Fork height on our stacker is measured by a draw-wire encoder that stands on the frame. The moving carriage needs an arm for the wire's end to hook into.

The carriage offers a flat vertical face with two M5 threads, 24 mm apart on a level line. The wire runs straight up, parallel to this face and 52 mm in front of it, midway between the threads. Its hook needs a hole of just over 3 mm, 24 mm above the threads. The wire pulls down with about 10 N at any height, over 650 mm of travel. A fixed cross member of the frame begins 72 mm in front of the face, and the arm passes it on every full lift. The reading feeds a safety function, so the arm must not flex noticeably. One per truck, 1,000 a year.

An angle with one fold does the job: a leg on the carriage and an arm out to the wire. It is laser-cut and folded from 3 mm galvanised sheet, so it needs no paint, and it is tumbled to take off the edges.

The arm is 62 mm long. That leaves 10 mm beyond the wire and 10 mm to the cross member. At 44 mm wide it bends by about 0.02 mm under 10 N at 52 mm. The leg is free for 24 mm above its screws and bends too, which lowers the hook by about 0.03 mm more. The sum of 0.05 mm is far below anything that matters for fork height.

The leg drops 36 mm. Its two 5.5 mm holes lie 24 mm below the arm's top face, which leaves room for the screw heads under the fold. The wire's hole is 3.4 mm. The inside radius of the fold equals the thickness.

CAD program (FreeCAD, mm):

```python
"""Wire flag. The draw wire hooks into it.

The origin lies on the carriage's face, midway between the two threads and 24 mm above them; the arm points to -y, and its top face lies on z = 0.
"""

import FreeCAD as App
import Part
from FreeCAD import Vector

BACK_Y, BACK_T = -10, 12  # rear face and thickness of the carriage plate
BACK_FRONT = BACK_Y - BACK_T
WIRE_X = -130
WIRE_Y = -74
WIRE_FLAG_Z = 430
BRACKET_T, FLAG_W, FLAG_DROP, FLAG_SCREW_X, FLAG_SCREW_Z = 3, 44, 36, 12, -24
CLEAR = {3: 3.4, 4: 4.5, 5: 5.5, 6: 6.6, 8: 9, 10: 11, 12: 13.5}  # ISO 273
SIDES = (1, -1)
Y = Vector(0, 1, 0)
Z = Vector(0, 0, 1)


def bend(shape, y, z, radius):
    """Rounds the edge that runs along x through (y, z)."""
    edges = [e for e in shape.Edges if e.CenterOfMass.distanceToPoint(Vector(0, y, z)) < 1e-4]
    return shape.makeFillet(radius, edges)


FLAG_SCREWS = [(WIRE_X + side * FLAG_SCREW_X, WIRE_FLAG_Z + FLAG_SCREW_Z) for side in SIDES]

arm_end = WIRE_Y - BACK_FRONT - 10
section = [
    (0, -FLAG_DROP),
    (0, 0),
    (arm_end, 0),
    (arm_end, -BRACKET_T),
    (-BRACKET_T, -BRACKET_T),
    (-BRACKET_T, -FLAG_DROP),
]
points = [Vector(-FLAG_W / 2, y, z) for y, z in section]
flag = Part.Face(Part.makePolygon(points + points[:1])).extrude(Vector(FLAG_W, 0, 0))
flag = bend(flag, 0, 0, 2 * BRACKET_T)
flag = bend(flag, -BRACKET_T, -BRACKET_T, BRACKET_T)

holes = [Part.makeCylinder(CLEAR[3] / 2, BRACKET_T, Vector(0, WIRE_Y - BACK_FRONT, 0), -Z)]
for x, z in FLAG_SCREWS:
    holes.append(Part.makeCylinder(CLEAR[5] / 2, BRACKET_T, Vector(x - WIRE_X, 0, z - WIRE_FLAG_Z), -Y))

result = flag.cut(holes)
Part.show(result)
```
